Background: the side wall of a floor-standing control cabinet, on the side where the electrician opens it. Coordinates: x along the cabinet and y across, from the column's axis; z from the floor.

Requirements:
- Outer face at y -213. Side view: front x -122, rear x 647, bottom z 130, top z 857. From x 440 the top slopes down at 37° for 302 mm, then turns back square to the slope until it meets the rear.
- Front and rear walls, 406 mm wide, lie 2 mm inside that outline and are joined to this wall.
- Deck below: M6 screws at x -70, 110, 290, 430, y -183.
- Lid above: M4 screws from above at x -70, 170, 410, y -183.
- Flush door, x -11 to 540, z 203 to 635, corners R20; its upper rear corner is cut at 37°, starting 100 mm from the rear edge.
- A status light behind the wall shows within x -95 to 567, z 691 to 741.
- Hands touch the edges. 300 a year.

A flat sheet this large would drum, and it needs something to join to, so five of its six edges are flanged inward. Only the underside of the rear beak stays plain.

The flanges are 42 mm deep with an 8 mm inside radius. Past the bend that leaves 32 mm of flat, enough for a welded lap with the front and rear walls and for the screws at y -183. Each flange stops 2 mm short of the face's corners, so neighbours stay apart on the brake.

The bottom flange has four 6.6 mm holes. The top one has three self-clinching M4 nuts, since nobody can hold a nut under a closed lid.

The door's opening follows its outline with a 2 mm gap. Three slanted windows, the last running on as a bar, let the light through.

The material is 2 mm DC01, which bends well and takes powder coating. Cut edges are broken 0.3 mm before bending.

The model, in build123d:

```python
"""Door side."""

from dataclasses import dataclass
from math import cos, radians, sin, tan
from build123d import *

EDGE_BREAK = 0.3
CLEARANCE = {2.5: 2.9, 3: 3.4, 4: 4.5, 5: 5.5, 6: 6.6, 8: 9, 10: 11, 12: 13.5}
CAP_HEAD = {2.5: 4.5, 3: 5.5, 4: 7, 5: 8.5, 6: 10, 8: 13, 10: 16, 12: 18}  # ISO 4762
CLINCH = {3: (4.2, 6.3, 1.5), 4: (5.4, 7.9, 2), 5: (6.4, 8.7, 2)}  # self-clinching nuts: shank, body, height
DECK_Z = 130
FRONT_X, REAR_X, CABINET_W, TOP_Z = -122, 647, 426, 857
SLOPE_X, SLOPE_LEN, SLOPE = 440, 302, 37
SKIN_T = 2
SKIN_R = 8
SKIN_FLANGE = 42
SKIN_SCREWS_X = (-70, 110, 290, 430)
SKIN_SCREWS_Y = 183
TOP_SCREWS_X = (-70, 170, 410)
DOOR_X, DOOR_Z, DOOR_CUT, DOOR_CORNER, DOOR_GAP = (-11, 540), (203, 635), 100, 20, 2
LIGHT_Z, LIGHT_X, LIGHT_PITCH, LIGHT_W, LIGHT_SLANT, LIGHT_BAR = (691, 741), -95, 41, 27, 58, (567, 17)  # bar: its end, its height
DOWN = (Align.CENTER, Align.CENTER, Align.MAX)
FLIP = Rot(180, 0, 0)


def spots(points, z=0, down=False):
    return [Pos(x, y, z) * (FLIP if down else Location()) for x, y in points]


def polygon(points, plane=Plane.XY):
    with BuildSketch(plane) as sketch:
        with BuildLine():
            Polyline(*points, close=True)
        make_face()
    return sketch.sketch


def rounded(points, plane=Plane.XY):
    with BuildSketch(plane) as sketch:
        with BuildLine():
            Polyline(*[p[:2] for p in points], close=True)
        make_face()
        for x, y, r in points:
            if r:
                fillet(sketch.vertices().sort_by_distance((x, y, 0))[0], r)
    return sketch.sketch


@dataclass
class Holes:
    """A pattern of like holes. Each place lies on the face and looks out of it."""

    places: list
    d: float
    depth: float
    through: bool = True
    pitch: float = 0  # tapped
    reamed: bool = False
    counterbore: tuple = None  # diameter, depth
    countersink: float = 0
    clinch: int = 0  # the thread of a nut that is pressed in from behind

    @property
    def drill_d(self):
        return round((self.d - self.pitch) * 10) / 10 if self.pitch else self.d

    @property
    def drill_depth(self):
        return self.depth if self.through else self.depth + 2.5 * self.pitch + self.reamed


def clear(places, thread, depth, sunk=0):
    return Holes(places, CLEARANCE[thread], depth, counterbore=(CAP_HEAD[thread] + 2, sunk) if sunk else None)


def clinched(places, thread, depth):
    return Holes(places, CLINCH[thread][0], depth, clinch=thread)


def drill(patterns, start=0.25):
    """Each cut starts a little over the face, which may be round."""
    for holes in patterns:
        steps = [(holes.d, holes.depth)]
        if not holes.through and (holes.pitch or holes.reamed):
            steps.append((holes.drill_d - 0.2 * holes.reamed, holes.drill_depth))
        if holes.counterbore:
            steps.append(holes.counterbore)
        with Locations(*[at * Pos(0, 0, start) for at in holes.places]):
            for d, depth in steps:
                Cylinder(d / 2, depth + start, align=DOWN, mode=Mode.SUBTRACT)
            if holes.countersink:
                Cone(1, holes.countersink / 2 + start, holes.countersink / 2 + start - 1, align=DOWN, mode=Mode.SUBTRACT)


def break_edges(part, thickness, size=EDGE_BREAK):
    """Where the cut faces of a sheet meet its two sides, but for the floors of the reliefs between flanges."""
    cut = part.faces().filter_by(lambda face: 2 * face.area / face.outer_wire().length < thickness)
    rim = [edge for face in cut for edge in face.edges()]
    chamfer([edge for face in cut if face.area > 2 * thickness ** 2 for edge in face.edges() if rim.count(edge) == 1], size)


def bent(path, radius, thickness, plane):
    """The section of a bent sheet. The path is its outside at a left turn; the metal lies to the left."""
    points = [Vector(*p) for p in path]
    ways = [(b - a).normalized() for a, b in zip(points, points[1:])]
    lefts = [Vector(-w.Y, w.X) for w in ways]
    mitres = [lefts[0], *[(a + b) / (1 + a.dot(b)) for a, b in zip(lefts, lefts[1:])], lefts[-1]]
    inside = [p + m * thickness for p, m in zip(points, mitres)]
    with BuildSketch(plane) as sketch:
        with BuildLine():
            Polyline(*points, *inside[::-1], close=True)
        make_face()
        for k in range(1, len(points) - 1):
            outer, inner = (points[k], inside[k]) if ways[k - 1].cross(ways[k]).Z > 0 else (inside[k], points[k])
            for corner, r in ((outer, radius + thickness), (inner, radius)):
                fillet(sketch.vertices().sort_by_distance(corner)[0], r)
    return sketch.sketch


def skin_screw_spots(side):
    return [(x, side * SKIN_SCREWS_Y) for x in SKIN_SCREWS_X]


def cabinet_outline(inset=0.0, beak=None):
    """The side view (x, z), anticlockwise from the front foot, set in by inset; the beak's underside may be set in by another amount."""
    down, under = Vector(cos(radians(SLOPE)), -sin(radians(SLOPE))), Vector(-sin(radians(SLOPE)), -cos(radians(SLOPE)))
    tip = Vector(SLOPE_X, TOP_Z) + down * SLOPE_LEN + under * inset - down * (inset if beak is None else beak)
    chin = tip + under * ((tip.X - REAR_X + inset) / -under.X)
    brow = (SLOPE_X - inset * tan(radians(SLOPE / 2)), TOP_Z - inset)
    return [(FRONT_X + inset, DECK_Z + inset), (REAR_X - inset, DECK_Z + inset), (chin.X, chin.Y), (tip.X, tip.Y), brow, (FRONT_X + inset, TOP_Z - inset)]


def side_face():
    return cabinet_outline(SKIN_R + SKIN_T, beak=0)


def side_flanges():
    """Each flange's root, from and to; the beak's underside has none."""
    face = [Vector(*p) for p in side_face()]
    edges = [(a, b) for k, (a, b) in enumerate(zip(face, face[1:] + face[:1])) if k != 2]
    return [(a + (b - a).normalized() * 2, b - (b - a).normalized() * 2) for a, b in edges]


def door_outline(grow=0.0):
    """x, z and the corner's radius."""
    (x0, x1), (z0, z1), r = DOOR_X, DOOR_Z, DOOR_CORNER + grow
    slant = tan(radians(SLOPE / 2)), tan(radians(45 - SLOPE / 2))
    return [(x0 - grow, z0 - grow, r), (x1 + grow, z0 - grow, r), (x1 + grow, z1 - DOOR_CUT * tan(radians(SLOPE)) + grow * slant[1], r), (x1 - DOOR_CUT + grow * slant[0], z1 + grow, r), (x0 - grow, z1 + grow, r)]


def light_windows(grow=0.0):
    """x, z."""
    (low, high), (end, bar) = (LIGHT_Z[0] - grow, LIGHT_Z[1] + grow), (LIGHT_BAR[0], LIGHT_Z[0] + LIGHT_BAR[1] + grow)
    slant = lambda x, z: (x + LIGHT_SLANT * (LIGHT_Z[1] - z) / (LIGHT_Z[1] - LIGHT_Z[0]), z)
    *short, last = [LIGHT_X + k * LIGHT_PITCH for k in range(3)]
    left, right, end = (LIGHT_X if grow else last) - 1.5 * grow, last + LIGHT_W + 1.5 * grow, end - LIGHT_SLANT + 1.5 * grow
    windows = [[slant(x, high), slant(x, low), slant(x + LIGHT_W, low), slant(x + LIGHT_W, high)] for x in short]
    return windows + [[slant(left, high), slant(left, low), slant(end, low), slant(end, bar), slant(right, bar), slant(right, high)]]


def top_screw_spots(side):
    return [(x, side * SKIN_SCREWS_Y) for x in TOP_SCREWS_X]


def side_holes(side):
    return [clear(spots(skin_screw_spots(side), DECK_Z + SKIN_T), 6, SKIN_T), clinched(spots(top_screw_spots(side), TOP_Z), 4, SKIN_T)]


side = -1

outside, reach = Plane.XZ.offset(-side * CABINET_W / 2), SKIN_R + SKIN_T
with BuildPart() as part:
    extrude(polygon(side_face(), outside), SKIN_T, dir=(0, -side, 0))
    for a, b in side_flanges():
        way = (b - a).normalized()
        start, outward, inward = outside.from_local_coords(a), Vector(way.Y, 0, -way.X), Vector(0, -side, 0)
        section = bent([(-1, 0), (reach, 0), (reach, SKIN_FLANGE)], SKIN_R, SKIN_T, Plane(start, x_dir=outward, z_dir=outward.cross(inward)))
        extrude(section, (b - a).length, dir=(way.X, 0, way.Y))
    if side < 0:
        for window in [rounded(door_outline(DOOR_GAP), outside), *[polygon(points, outside) for points in light_windows()]]:
            extrude(window, SKIN_T, dir=(0, 1, 0), mode=Mode.SUBTRACT)
    break_edges(part, SKIN_T)
    drill(side_holes(side))

result = part.part
```
